Four of these pads, one to a corner, lie between a robot's cast foot and the 25 mm top plate of its welded stand. Origin: the robot's upright axis, with x running outward through this corner.

- The foot's machined underside bears from x = 372 to 491 mm and is about 190 mm wide.
- Two M24 bolts pass at x = 451, y = ±59 mm and screw into pad and plate.
- At two of the corners a 16 mm locating pin is pressed in at x = 440 mm.
- Load: up to 47 kN down; 21 kN pull on each bolt.
- After welding, the four upper faces must lie in one plane.
- Water from inside the robot's base must run out between the pads, under a gap of at least 3 mm.
- The pad may reach x = 510 mm.
- 2,000 a year.

Welding warps the big plate, and facing all of it would be slow. Four small raised pads can be faced together in one setting, and the space between them is the water's way out.

Each pad is 96 × 180 mm and 5 mm thick when finished. It reaches from 396 to 492 mm, under the outer four fifths of the foot's bearing face, and 47 kN presses on it with only about 3 MPa. S235 is enough and welds to the plate without trouble.

The blank is cut by laser. The two M24 threads and the reamed 16 mm hole are made after welding and facing, in line with those of the plate, so a thread runs on from one into the other. Every pad gets the pin hole, although only two are used: one drawing and one jig then serve all four corners.

The part in CadQuery (millimetres):

```python
"""Foot pad."""

import math
import cadquery as cq

BOLT_R, BOLT_ANGLE, BOLT_M = 455, 7.5, 24
PIN_R, PIN_D = 440, 16
PAD, PAD_R, CORNER_R = (96, 180, 5), 444, 10


def polar(r, angle, centre=(0, 0)):
    return centre[0] + r * math.cos(math.radians(angle)), centre[1] + r * math.sin(math.radians(angle))


FOOT_PAD = (
    cq.Workplane("XY")
    .box(*PAD, centered=(True, True, False))
    .edges("|Z")
    .fillet(CORNER_R)
    .translate((PAD_R, 0, 0))
)

result = (
    FOOT_PAD
    .faces(">Z")
    .workplane(origin=(0, 0, 0))
    .pushPoints([polar(BOLT_R, side * BOLT_ANGLE) for side in (-1, 1)])
    .hole(BOLT_M)
    .faces(">Z")
    .workplane(origin=(0, 0, 0))
    .pushPoints([(PIN_R, 0)])
    .hole(PIN_D)
)
```
